This is the lower half of the pod at the end of a drone's arm, 240 a year. Datum: motor axis where it crosses the arm's axis, x outward, z up. The upper half meets it at z = 0. The arm rises 5° outward and the datum tilts with it, so the inner end lies lowest.

- The 25 mm arm tube ends at x = −44.
- M3 × 20 screws run up at (±17, ±16.5) into the motor's seat, threaded from z = 8 to 12.
- M3 × 12 screws run up at x = −79 and −50, y = ±16.5, into threads from z = 1 to 7.
- An M3 bolt crosses the tube at x = −64; its nut needs a face at z = −15.
- The speed controller, 48 × 24 × 8 mm, is centred at x = −4 with its underside at z = −10.5. Fins, 30 × 20 mm, stand 2.5 mm below that and need outside air. The controller is potted against water, and glued to this half.

Thrust lifts the motor's seat with 40 N. Expect rain.

Thrust reaches this half through four screw heads, about 10 N each, so the real demands are cooling, drainage and a close fit round bought parts. I print it in PA12 powder, which allows the smooth outside and the crowded inside without a mould.

The floor is 2.5 mm thick under the controller. A 31 × 21 mm window lets the fins through until they end flush with the underside. A curb 3 mm high holds the controller with 0.3 mm of play a side.

Four 3 mm drains pierce the floor round it, and a slot in the nose admits air. Columns stand round the motor seat's screws, with the heads sunk to z = −8.3, so tightening them squeezes solid nylon.

At the inner end a half sleeve of 25.2 mm bore lies round the tube and ends in a ledge at x = −44. Ears 8 mm across take the clamp screws, and a boss gives the cross bolt's nut its flat face.

CAD program (build123d, mm):

```python
"""Pod cover."""

from functools import cache
from build123d import *

ARM_D = 25
ARM_END = 461
MOTOR_STATION = 505
CLAMP_SCREW_Y = 16.5
M3_CLEAR = 3.4
POD_ROWS = ((-85, 14.5, 14.5, -14.5, 13.5), (-72, 14.5, 14.5, -14.5, 13.5), (-59, 15.5, 14.5, -14.5, 12.5), (-46, 19.5, 14.5, -14.5, 10.5),
            (-33, 22.5, 12.5, -14, 8), (-18, 23.5, 10.5, -13, 7), (0, 23.5, 10.5, -13, 7), (16, 23.5, 10.5, -13, 7), (29, 23, 10, -13, 7),
            (38, 21, 9, -12.5, 7), (43, 17.5, 7.5, -11, 6.5), (46, 12, 5, -8.5, 5))
POD_EARS, POD_EAR_D, POD_EAR_H = (-79, -50), 8, 7
POD_BORE, POD_BOLT_X, POD_BOLT_SEAT = ARM_D + 0.2, -64, 15  # the tube is bonded in the pod's top, and bolted through both halves
POD_SCREW_SEAT, EAR_SCREW_SEAT = -8.3, -5
POD_DRAINS, DRAIN_D = ((-34, 0), (0, 16), (0, -16), (29, 0)), 3  # at the floor's low end, beside the speed controller and ahead of it
SEAT_Z = 8
SEAT_SCREWS = (17, 16.5)
ESC_SIZE, ESC_X, ESC_Z, ESC_FINS = (48, 24, 8), -4, -10.5, (30, 20, 2.5)
UP = (Align.CENTER, Align.CENTER, Align.MIN)
DOWN = (Align.CENTER, Align.CENTER, Align.MAX)


def corners(x, y):
    return [(x, y), (-x, y), (-x, -y), (x, -y)]


@cache
def pod_form():
    with BuildPart() as pod:
        for x, half, top, bottom, rounding in POD_ROWS:
            with BuildSketch(Plane.YZ.offset(x)):
                with Locations((0, (top + bottom) / 2)):
                    RectangleRounded(2 * half, top - bottom, rounding)
        loft()
        with Locations(*POD_EAR_HOLES):
            Cylinder(POD_EAR_D / 2, 2 * POD_EAR_H)
        with Locations((POD_BOLT_X, 0)):
            Cylinder(POD_EAR_D / 2, 2 * POD_BOLT_SEAT)
            Hole(M3_CLEAR / 2)
        with Locations(Pos(ARM_END - MOTOR_STATION, 0, 0) * Rot(0, 90, 0)):
            Cylinder(POD_BORE / 2, 50, align=DOWN, mode=Mode.SUBTRACT)
            Cylinder(ARM_D / 2 - 2.5, 16, mode=Mode.SUBTRACT)  # cable way through the tube's stop
        with BuildSketch(Plane.XY.offset(ESC_Z)):  # room for the speed controller
            RectangleRounded(76, 37, 11)
            with Locations(*corners(*SEAT_SCREWS)):
                Circle(4.2, mode=Mode.SUBTRACT)
        extrude(amount=SEAT_Z - 2.5 - ESC_Z, mode=Mode.SUBTRACT)
        with Locations(*corners(*SEAT_SCREWS)):
            Cylinder(M3_CLEAR / 2, 40, mode=Mode.SUBTRACT)
        with BuildSketch(Plane.YZ.offset(30)):  # air slot in the nose
            with Locations((0, -1.5)):
                SlotOverall(17, 7)
        extrude(amount=20, mode=Mode.SUBTRACT)
    return pod.part


POD_EAR_HOLES = [(x, y) for x in POD_EARS for y in (-CLAMP_SCREW_Y, CLAMP_SCREW_Y)]

with BuildPart() as cover:
    add(pod_form())
    split(bisect_by=Plane.XY, keep=Keep.BOTTOM)
    with Locations((ESC_X, 0, ESC_Z)):
        Box(ESC_SIZE[0] + 3.6, ESC_SIZE[1] + 3.6, 3, align=UP)
        Box(ESC_SIZE[0] + 0.6, ESC_SIZE[1] + 0.6, 3, align=UP, mode=Mode.SUBTRACT)
        Box(ESC_FINS[0] + 1, ESC_FINS[1] + 1, 10, align=DOWN, mode=Mode.SUBTRACT)  # window for its fins
    with Locations(*[(x, y, ESC_Z) for x, y in POD_DRAINS]):
        Cylinder(DRAIN_D / 2, 6, align=DOWN, mode=Mode.SUBTRACT)
    with Locations(*[(x, y, POD_SCREW_SEAT) for x, y in corners(*SEAT_SCREWS)], *[(x, y, EAR_SCREW_SEAT) for x, y in POD_EAR_HOLES]):
        Cylinder(3, 12, align=DOWN, mode=Mode.SUBTRACT)
        Cylinder(M3_CLEAR / 2, 20, mode=Mode.SUBTRACT)

result = cover.part
```
